The lower half of a four-rotor camera drone's body carries every other part. Datum: centre; X left, Y aft, heights from ground, mm; r runs along four arms at 45°.
- Upper shell: joint at 134; pods 44 across at r 179; 2.2 mm screws 17 (0°) and 19 (±136°) from pod centres, at r 136 ±8.6, and (0,-76), (±45,7), (±28.2,57.5).
- Motor seats: underside 127.5, on the pod screws; motors need air.
- Speed controllers, 72x19, each long edge notched 2x1.2 at r 68: underside 128, centre r 81.
- Legs: face 107; screws r 56.5 and 63.5; 6.6 spigot r 78.
- Lenses: 45x18 ellipse, r 114, tabs at 123.
- Battery, 34x105x24: underside 104.5, drawn out aft; door 43.6 wide, hinged at Y 55.5, height 102.
- Battery cover: screws (±23.5,-31), (±23.5,8), height 110.
- Camera mount: screws (0,±7.5), height 97.2.
- Switch: 4.4x9 at (-26.5,-12).
- Loads: 5.7 N lift per motor, 105 N per foot.
- 30,000 yearly; straight-pull tool.

So many neighbours in one piece call for a moulding. ABS takes knocks and holds thread-forming screws, and 30,000 a year pays for the tool. The wall is 1.4 mm.

The tool parts at the joint plane. Vents, screw wells, battery opening and switch slot all run downward, so nothing needs a slide. A lip 1.2 mm high and 0.55 thick stands on the joint and centres the upper shell with 0.15 mm of play.

Screws to the upper shell stand in 7 mm tubes, with 4.7 mm wells for their heads. At the pods these tubes also carry the motor seats. A vented cage under each pod lets air through.

The 105 N on a foot prises at the leg's screws. Their bosses therefore rise 12 mm from the pad, with ribs along and across the arm to brace them. Ribs across each arm carry the speed controller, and two rails carry the battery. The door's pegs drop into troughs that are open above.

CAD program (build123d, mm):

```python
"""Lower shell."""

import functools
import math
from build123d import *

ARMS = (45, 135, 225, 315)  # rear left, rear right, front right, front left
ARM_LENGTH = 179
SEAM = 134
BELLY = 99
WALL = 1.4
SKIRT, LIP_PLAY, LIP_THICK, LIP_HEIGHT = 0.6, 0.15, 0.55, 1.2  # locating lip
ARM_ROOT = 76  # outward of this, all four arms are alike
DRAFT = 1
RIB = 1.0
TAIL_LEAN, TAIL_Y, TAIL_FLAT, TAIL_CORNER, NOSE_BOW = 26, 74, 25, 8, 1.5
BELLY_ROWS = [(99, -47, 23, 31, 31, 29), (101, -51, 24, 35, 35, 30), (106, -57, 23, 40, 39, 31), (114, -65, 21, 46, 47, 33), (124, -75, 18.5, 52, 55, 35.2), (134, -84, 16, 55, 60, 36)]
ARM_ROWS = [(29, 24.5, 156, 108), (39, 24, 155.4, 108.4), (49, 23.2, 154.6, 109), (59, 22.3, 153.7, 110), (69, 21.2, 152.8, 111.1), (79, 20.1, 151.8, 112.3), (89, 19, 150.8, 113.5), (99, 17.8, 149.8, 114.7),
            (109, 16.6, 148.8, 115.9), (119, 15.5, 147.8, 117.1), (129, 14.5, 146.7, 118.3), (139, 14.2, 146, 119.4), (149, 15.5, 148, 120.6), (159, 18.3, 151.8, 121.9), (169, 20.6, 152.4, 122.6), (179, 21.2, 152.2, 123)]
POD_DOME = [(22, 134), (21.2, 141), (19.6, 147), (17.9, 151.3)]
POD_TOP = 153
POD_TOP_R = 15.9
POD_BOWL = [(22, 134), (21.4, 128), (19.6, 123.8), (16.2, 121.5)]
CAGE_ROWS = [(108, 175, 9.5, 7.5), (121.8, 176.5, 17.6, 11.6), (130, 176.5, 18, 12)]  # z, centre and radius of the outer end, radius of the inner end
CAGE_HEEL, CAGE_WAIST = 155.5, 108  # x of the inner end; angle at which the outer end turns in
CAGE_SLOTS, CAGE_SLOT_LENGTH, CAGE_SLOT_R = [(34, 4.2), (72, 2.7), (93, 2.7), (114, 2.7)], 4.8, 14  # angle and width of each
CAGE_EYE_X, CAGE_EYE = 191.6, (2, 4.2)
POD_TONGUE_Z, POD_TONGUE_SPAN, POD_TONGUE_PROUD = 131.4, 110, 0.2
PILOT_D = 1.75
CLEAR_D = 2.5
HEAD_ROOM_D = 4.7
BOSS_D = 4.6
TUBE_D = 7
POD_SCREW_PLACES, POD_SCREW_Z = [(17, 0), (19, 136), (19, -136)], 125.2  # radius and angle about the motor
ARM_SCREWS = [(136, 8.6), (136, -8.6)]
BODY_SCREWS = [(0, -76), (45, 7), (-45, 7), (28.2, 57.5), (-28.2, 57.5)]
SHELL_SCREW_Z = 132.2
LEG_TOP = 107
LEG_SCREWS = (56.5, 63.5)
LEG_SPIGOT = 78
LEG_SPIGOT_D = 6.6
SOCKET_FROM, SOCKET_TO, SOCKET_WIDTH, SOCKET_BOSS_TOP = 52, 85, 17, 119
LENS_X = 114
LENS_LENGTH = 45
LENS_WIDTH = 18
LENS_SEAT = 123
LENS_PLAY = 0.15
ESC_Z = 128
ESC_SIZE = (72, 19, 1.2)
ESC_RIBS = (68, 88.5)
ESC_PROP = 52.5
ESC_NOTCH = (2, 1.2)
BATTERY_Z = 104.5
RAIL_X = 12
TRAY_FOOT_Z = 110
TRAY_SCREWS = [(23.5, -31), (23.5, 8)]
SWITCH_AT = (-26.5, -12)
SWITCH_SIZE = (4.4, 9, 4.6)
SWITCH_THROW = 2
SWITCH_BEZEL = (5.2, 9.4, 0.4)
DOOR_WIDTH = 43.6
DOOR_HEAD = 130.3
DOOR_INSET = 2.6
DOOR_HINGE_Z = 102
DOOR_PEG_D, DOOR_PEG_END, DOOR_SILL = 2.9, 24.6, 2.9
LUG_X = (18.6, 21.6)
MOTOR_Z = 130
SEAT_THICK = 2.5
SEAT_SPIGOT = 0.8
MOUNT_SCREW_Y = 7.5
PLATE_THICK = 2.6
UPPER_PLATE_Z = 93.2
POD = (ARM_LENGTH, 0)
POD_SCREWS = [(r * math.cos(math.radians(a)), r * math.sin(math.radians(a))) for r, a in POD_SCREW_PLACES]
SEAT_Z = MOTOR_Z - SEAT_THICK
LEAN = math.radians(TAIL_LEAN)
DOOR_HINGE_Y = TAIL_Y - (SEAM - DOOR_HINGE_Z) * math.tan(LEAN) - DOOR_INSET / math.cos(LEAN)
ADAPTER_HEIGHT = BELLY - UPPER_PLATE_Z - PLATE_THICK
MOUNT_BOSS_Z = BELLY - ADAPTER_HEIGHT + WALL


def post(at, d, z0, z1, draft=DRAFT / 2):
    """A drafted round boss or core pin that is d across at its free end z1."""
    root = d / 2 + abs(z1 - z0) * math.tan(math.radians(draft))
    plane = Plane((*at, z0), z_dir=(0, 0, z1 - z0))
    return Solid.make_cone(root, d / 2, abs(z1 - z0), plane) if draft else Solid.make_cylinder(d / 2, abs(z1 - z0), plane)


def block(x0, x1, y0, y1, z0, z1, draft=DRAFT / 2):
    """A drafted rib or pad that has the given outline at its free end z1."""
    (x0, x1), (y0, y1), grow = sorted((x0, x1)), sorted((y0, y1)), abs(z1 - z0) * math.tan(math.radians(draft))
    low, high = sorted(((z0, grow), (z1, 0)))
    corners = [[Vector(x, y, z) for x, y in ((x0 - g, y0 - g), (x1 + g, y0 - g), (x1 + g, y1 + g), (x0 - g, y1 + g))] for z, g in (low, high)]
    sides = [[corners[0][k - 1], corners[0][k], corners[1][k], corners[1][k - 1]] for k in range(4)]
    return Solid(Shell([Face(Wire.make_polygon(p)) for p in (corners[0][::-1], corners[1], *sides)]))


def lofted(sections, ruled=False):
    """A solid through the sections, with true planes for its flat sides."""
    return Solid(Shell([Face(f.outer_wire()) if f.is_planar else f for f in Solid.make_loft(sections, ruled).faces()])).fix()


def on_arms(*shapes):
    return [Rot(0, 0, a) * s for a in ARMS for s in shapes]


def both_sides(points):
    return [(side * x, y) for side in (1, -1) for x, y in points]


def hull_outline(row, tail_y, side_in=0.0, nose_in=0.0, tail_in=0.0):
    """The fuselage in plan: bowed nose, two flanks, flat tail between two corner facets."""
    z, nose_y, nose, front, rear, tail = row
    nose_y, tail_y = nose_y + nose_in, tail_y - tail_in
    flank = [(nose - 0.6 * side_in, nose_y), (front - side_in, -25), (rear - side_in, 10), (tail - 0.8 * side_in, tail_y - TAIL_CORNER + 0.6 * tail_in)]
    flat = TAIL_FLAT - 0.4 * side_in
    left, right = [Vector(x, y, z) for x, y in flank], [Vector(-x, y, z) for x, y in reversed(flank)]
    stern = [left[-1], Vector(flat, tail_y, z), Vector(-flat, tail_y, z), right[0]]
    return Wire([Edge.make_bezier(*left), *(Edge.make_line(a, b) for a, b in zip(stern, stern[1:])), Edge.make_bezier(*right), Edge.make_bezier(right[-1], (0, nose_y - 2 * NOSE_BOW, z), left[0])])


@functools.cache
def belly(wall=0.0):
    """The lower fuselage; with a wall, the room in it."""
    wires = []
    for k, row in enumerate(BELLY_ROWS):
        z = row[0] + wall * max(1 - k / 3, 0)
        sink = (0.35, 0.75, 1.05, 1.25, 1.15, 1.05)[k]
        wires.append(hull_outline((z, *row[1:]), TAIL_Y - (SEAM - z) * math.tan(LEAN), wall * sink, wall * min(1.3 * sink, 1.35), wall / math.cos(LEAN)))
    return lofted(wires)


@functools.cache
def arm(side, wall=0.0):
    """The upper (1) or lower (-1) half of an arm with its neck; with a wall, the room in it."""
    wires = []
    for x, half, top, bottom in ARM_ROWS:
        half, high = half - wall, side * (abs((top if side > 0 else bottom) - SEAM) - wall)
        neck = min(max((x - 125) / 35, 0), 1)
        rise, full = (0.8 + 0.15 * neck, 0.58 + 0.12 * neck) if side > 0 else (0.85 + 0.2 * neck, 0.64 + 0.24 * neck)
        poles = [(half, 0), (half - abs(high) * rise / 25, high * rise), (half * full, high * (1.6 - rise / 2))]
        points = [(x, y, SEAM + z) for y, z in poles] + [(x, -y, SEAM + z) for y, z in reversed(poles)]
        wires.append(Wire([Edge.make_bezier(*points), Edge.make_line(points[-1], points[0])]))
    return lofted(wires)


@functools.cache
def pod(side, wall=0.0):
    """The dome (1) or the bowl (-1) round a motor."""
    with BuildPart() as part:
        with BuildSketch(Plane.XZ):
            with BuildLine():
                if side > 0:
                    flank = Spline([(r - wall, z - wall * k / 7) for k, (r, z) in enumerate(POD_DOME)], tangents=[(-0.05, 1), (-0.45, 1)])
                    flank = TangentArc(flank @ 1, (POD_TOP_R - wall / 4, POD_TOP - wall), tangent=flank % 1)
                else:
                    flank = Spline([(r - wall * c, z + wall * s) for (r, z), c, s in zip(POD_BOWL, (1, 1, 0.75, 0.3), (0, 0.2, 0.65, 1))], tangents=[(-0.04, -1), (-1, -0.3)])
                Polyline(flank @ 1, (0, (flank @ 1).Y), (0, SEAM), (POD_DOME[0][0] - wall, SEAM))
            make_face()
        revolve(axis=Axis.Z)
    return Pos(*POD) * Rot(0, 0, 180) * part.part.solid()


def oval(z, x0, r0, x1, r1):
    """Two round ends joined by their tangents."""
    turn = math.acos((r0 - r1) / (x1 - x0))
    a, b = [[(x + r * math.cos(turn), s * r * math.sin(turn), z) for s in (1, -1)] for x, r in ((x0, r0), (x1, r1))]
    return Wire([Edge.make_three_point_arc(b[1], (x1 + r1, 0, z), b[0]), Edge.make_line(b[0], a[0]), Edge.make_three_point_arc(a[0], (x0 - r0, 0, z), a[1]), Edge.make_line(a[1], b[1])])


def cage(wall=0.0):
    """The vented cone under a pod."""
    wires, c, s = [], math.cos(math.radians(CAGE_WAIST)), math.sin(math.radians(CAGE_WAIST))
    for (z, x, r, heel), lift, sink in zip(CAGE_ROWS, (1, 0.5, 0.5), (0.6, 1, 1)):
        z, r, heel = z + wall * lift, r - wall * sink, heel - wall * sink
        flank = [(x + r * c, r * s), (x + r * c - 5.5 * s, r * s + (r - heel) * 0.9 * c), (CAGE_HEEL + 9, heel), (CAGE_HEEL, heel)]
        left, right = [(u, v, z) for u, v in flank], [(u, -v, z) for u, v in reversed(flank)]
        wires.append(Wire([Edge.make_three_point_arc(right[-1], (x + r, 0, z), left[0]), Edge.make_bezier(*left), Edge.make_three_point_arc(left[-1], (CAGE_HEEL - heel, 0, z), right[0]), Edge.make_bezier(*right)]))
    return lofted(wires, ruled=True)


def socket(wall=0.0):
    """The pad under an arm that a leg is screwed to."""
    r = SOCKET_WIDTH / 2 - wall
    return lofted([oval(z, SOCKET_FROM + r + wall, r + g, SOCKET_TO - r - wall, r + g) for z, g in ((LEG_TOP + wall, 0), (122, 0.6))], ruled=True)


def ellipse_plug(grow, z0, z1, draft=DRAFT):
    """The lens's outline, grown by so much at the height of its seat, and widening upward by the draft."""
    rims = [(z, grow + (z - LENS_SEAT) * math.tan(math.radians(draft))) for z in (z0, z1)]
    return lofted([Wire(Edge.make_ellipse(LENS_LENGTH / 2 + g, LENS_WIDTH / 2 + g, Plane((LENS_X, 0, z)))) for z, g in rims], ruled=True)


def limb_outline(inset):
    """The seam round an arm and its pod, set in by so much."""
    with BuildSketch(Plane.XY) as limb:
        with BuildLine():
            left, right = [Spline([(x, side * (half - inset)) for x, half, _, _ in ARM_ROWS]) for side in (1, -1)]
            Line(left @ 0, right @ 0)
            Line(left @ 1, right @ 1)
        make_face()
        with Locations(POD):
            Circle(POD_DOME[0][0] - inset)
    return limb.sketch.face()


def hull_face(inset):
    return Face(hull_outline((0, *BELLY_ROWS[-1][1:]), TAIL_Y, inset * 1.05, inset * 1.35, inset / math.cos(LEAN)))


def lip_outline(inset):
    with BuildSketch(Plane.XY) as outline:
        add([hull_face(inset), *on_arms(limb_outline(inset))])
    return outline.sketch.face()


def four_arms(shape, mirrored):
    """An arm in its four places; if mirrored, every second one is the mirror image."""
    pair = [shape, shape.mirror(Plane.XZ) if mirrored else shape]
    return [pair[k % 2].rotate(Axis.Z, a, transform=True) for k, a in enumerate(ARMS)]


def shell(limb, middle, mirrored):
    """A half shell: the fuselage with the arms' roots, and the hollow arm four times."""
    inward = lambda shape, x: shape.split(Plane.YZ.offset(x), Keep.BOTTOM)
    with BuildPart() as tip:
        add(limb[0].split(Plane.YZ.offset(ARM_ROOT), Keep.TOP))
        add(limb[1], mode=Mode.SUBTRACT)
    skin, room = middle(inward(limb[0], ARM_ROOT), inward(limb[1], ARM_ROOT + 1))
    with BuildPart() as part:
        add(skin)
        add(room, mode=Mode.SUBTRACT)
        add(four_arms(tip.part, mirrored))
    return part.part


@functools.cache
def lower_arm_holes():
    """Cage slots and screw holes of one arm, all drawn downward."""
    with BuildPart() as slots:
        with BuildSketch(Plane.XY.offset(124.2)):
            for angle, width in CAGE_SLOTS:
                with Locations([Location((CAGE_ROWS[1][1], 0), side * angle) for side in (1, -1)]), Locations((CAGE_SLOT_R, 0)):
                    RectangleRounded(CAGE_SLOT_LENGTH, width, 0.4 * width)
            with Locations((CAGE_EYE_X, 0)):
                RectangleRounded(*CAGE_EYE, 0.9)
            with Locations((151, -8.2)):
                RectangleRounded(2.4, 3, 1)
        extrude(amount=-17, taper=-DRAFT / 2)
    holes = [screw_well((ARM_LENGTH + x, y), POD_SCREW_Z, SEAT_Z) for x, y in POD_SCREWS] + [screw_well(at, SHELL_SCREW_Z, SEAM) for at in ARM_SCREWS]
    holes += [post((x, 0), PILOT_D, LEG_TOP - 1, SOCKET_BOSS_TOP - 1.2, 0) for x in LEG_SCREWS] + [post((LEG_SPIGOT, 0), LEG_SPIGOT_D + 0.35, LEG_TOP - 1, LEG_TOP + WALL + 0.5)]
    return [*slots.part.solids(), *holes]


def screw_well(at, seat, top):
    """The well for a screw's head, and the hole for its shank."""
    return post(at, HEAD_ROOM_D, BELLY - 1, seat).fuse(post(at, CLEAR_D, seat - 1, top + 0.5, 0)).solid()


@functools.cache
def belly_holes():
    """Battery opening, switch slot and screw holes of the fuselage."""
    sill, half = DOOR_HINGE_Y - DOOR_SILL, DOOR_WIDTH / 2 + 0.25
    grow = (DOOR_HEAD - DOOR_HINGE_Z + 1.7) * math.tan(math.radians(DRAFT / 2))
    x, y = SWITCH_AT
    return [block(-half, half, sill + grow, TAIL_Y + 4, BELLY - 1, DOOR_HEAD), block(x - 1.3, x + 1.3, y - 1.5 - SWITCH_THROW / 2, y + 1.5 + SWITCH_THROW / 2, BELLY - 1, BELLY + WALL + 0.5, 0),
            *(screw_well(at, SHELL_SCREW_Z, SEAM) for at in BODY_SCREWS), *(post((0, s * MOUNT_SCREW_Y), PILOT_D, BELLY - ADAPTER_HEIGHT, BATTERY_Z - 1.2, 0) for s in (1, -1))]


def pod_tongue():
    """The band under the seam at a pod's outer end."""
    r = POD_BOWL[0][0] + POD_TONGUE_PROUD
    with BuildPart() as part:
        with BuildSketch(Plane.XZ):
            Polygon((r - 1, POD_TONGUE_Z), (r - 0.1, POD_TONGUE_Z), (r, SEAM), (r - 1, SEAM), align=None)
        revolve(axis=Axis.Z, revolution_arc=POD_TONGUE_SPAN)
    return Pos(*POD) * Rot(0, 0, -POD_TONGUE_SPAN / 2) * part.part.solid()


@functools.cache
def lower_limb():
    """The outside of one lower arm with bowl, cage and leg socket, and the room in it."""
    pod_screws, edge = [(ARM_LENGTH + x, y) for x, y in POD_SCREWS], ESC_SIZE[1] / 2 + 0.15
    with BuildPart() as skin:
        add([arm(-1), pod(-1)])
        add([cage(), socket(), pod_tongue()])
        add(lower_arm_holes(), mode=Mode.SUBTRACT)
    with BuildPart() as room:  # bosses, the lens's collar, and ribs that carry the speed controller
        add([arm(-1, WALL), pod(-1, WALL)])
        add([cage(WALL), socket(WALL)])
        add([post(at, TUBE_D, 106, SEAT_Z) for at in pod_screws] + [post(at, TUBE_D, 112, SEAM) for at in ARM_SCREWS], mode=Mode.SUBTRACT)
        add([post(at, BOSS_D + 0.3, SEAT_Z + 1, SEAT_Z - SEAT_SPIGOT) for at in pod_screws])
        add(ellipse_plug(1.3, 110, LENS_SEAT, -DRAFT), mode=Mode.SUBTRACT)
        add([block(x - RIB / 2, x + RIB / 2, -24, 24, 106, ESC_Z) for x in ESC_RIBS], mode=Mode.SUBTRACT)
        add([block(x - RIB / 2 + 0.05, x + RIB / 2 - 0.05, s * y, s * 24, ESC_Z - 1, ESC_Z + ESC_SIZE[2] - 0.1) for x, y in zip(ESC_RIBS, (edge - ESC_NOTCH[1], edge)) for s in (1, -1)], mode=Mode.SUBTRACT)
        add(ellipse_plug(LENS_PLAY, 110, LENS_SEAT + 1))
    return skin.part.solid(), room.part.solid()


def socket_bosses():
    """Two braced bosses for a leg's screws, and a prop under the speed controller's XT30 socket"""
    top, main = SOCKET_BOSS_TOP - 1.5, LEG_SCREWS[1]
    with BuildPart() as part:
        add([post((x, 0), BOSS_D, LEG_TOP, SOCKET_BOSS_TOP) for x in LEG_SCREWS])
        add([block(ESC_PROP, ESC_RIBS[0], -RIB / 2, RIB / 2, LEG_TOP, top), block(main - RIB / 2, main + RIB / 2, -12, 12, LEG_TOP, top - 0.5), block(ESC_PROP - RIB / 2, ESC_PROP + RIB / 2, -7, 7, BELLY, ESC_Z)])
    return part.part


def peg_seats():
    """Two troughs, open above, that the door's pegs drop into"""
    r = DOOR_PEG_D / 2 + 0.12
    with BuildPart() as part:
        for x in (20, -DOOR_PEG_END - 0.25):
            with BuildSketch(Plane((x, DOOR_HINGE_Y, DOOR_HINGE_Z), x_dir=(0, 1, 0), z_dir=(1, 0, 0))):
                Polygon((-0.45 * r, -r), (0.45 * r, -r), (r, -0.45 * r), (r + 0.05, 4), (-r - 0.05, 4), (-r, -0.45 * r), align=None)
            extrude(amount=DOOR_PEG_END + 0.25 - 20)
    return part.part.solids()


def lower_middle(skin_limb, room_limb):
    """The outside of the belly with four arms, and the room in it."""
    (x, y), (w, l, _), bezel, sill = SWITCH_AT, SWITCH_SIZE, SWITCH_BEZEL, DOOR_HINGE_Y - DOOR_SILL
    with BuildPart() as skin:
        add(belly())
        add(four_arms(skin_limb, False))
        add([post((0, y), BOSS_D, BELLY + 0.5, MOUNT_BOSS_Z) for y in (MOUNT_SCREW_Y, 0, -MOUNT_SCREW_Y)])  # two bosses and the sprue's stub, inside the mount's adapter
        add(block(x - bezel[0] / 2, x + bezel[0] / 2, y - bezel[1] / 2, y + bezel[1] / 2, BELLY + 0.5, BELLY - bezel[2], 15))
        add(belly_holes(), mode=Mode.SUBTRACT)
    with BuildPart() as room:  # bosses, battery rails, the door's seats and the switch's nest
        add(belly(WALL))
        add(four_arms(room_limb, False))
        add(on_arms(socket_bosses()), mode=Mode.SUBTRACT)
        add([*(post(at, TUBE_D, BELLY, SEAM) for at in BODY_SCREWS), *(post(at, BOSS_D, BELLY, TRAY_FOOT_Z) for at in both_sides(TRAY_SCREWS)),
             *(post((0, s * MOUNT_SCREW_Y), BOSS_D, BELLY, BATTERY_Z - 0.2) for s in (1, -1)),
             *(block(s * RAIL_X - RIB / 2, s * RAIL_X + RIB / 2, -60, sill - 0.5, BELLY, BATTERY_Z) for s in (1, -1)),
             block(0.6 - LUG_X[0], LUG_X[0] - 0.6, sill - 1.2, sill + 1.4, BELLY, DOOR_HINGE_Z),
             *(block(s * 21, s * (DOOR_PEG_END + 1.5), sill + 0.2, TAIL_Y - 10, BELLY, DOOR_HINGE_Z + 3) for s in (1, -1)),
             block(x - w / 2 - RIB, x + w / 2 + RIB, y - l / 2 - RIB, y + l / 2 + RIB, BELLY, BELLY + WALL + 2.8)], mode=Mode.SUBTRACT)
        add([block(x - w / 2 - 0.12, x + w / 2 + 0.12, y - l / 2 - 0.12, y + l / 2 + 0.12, BELLY + WALL + 4, BELLY + WALL, 0),
             *peg_seats(),
             *(post(at, PILOT_D, TRAY_FOOT_Z + 1, TRAY_FOOT_Z - 8, 0) for at in both_sides(TRAY_SCREWS))])
    return skin.part.solid(), room.part.solid()


def shell_lip():
    """The lip that stands up into the upper shell."""
    with BuildPart() as part:
        with BuildSketch(Plane.XY.offset(SEAM)):
            add(lip_outline(SKIRT + LIP_PLAY))
            add(lip_outline(SKIRT + LIP_PLAY + LIP_THICK), mode=Mode.SUBTRACT)
        extrude(amount=LIP_HEIGHT, dir=(0, 0, 1))
    return part.part


with BuildPart() as part:
    add([shell(lower_limb(), lower_middle, False), shell_lip()])

result = part.part
```
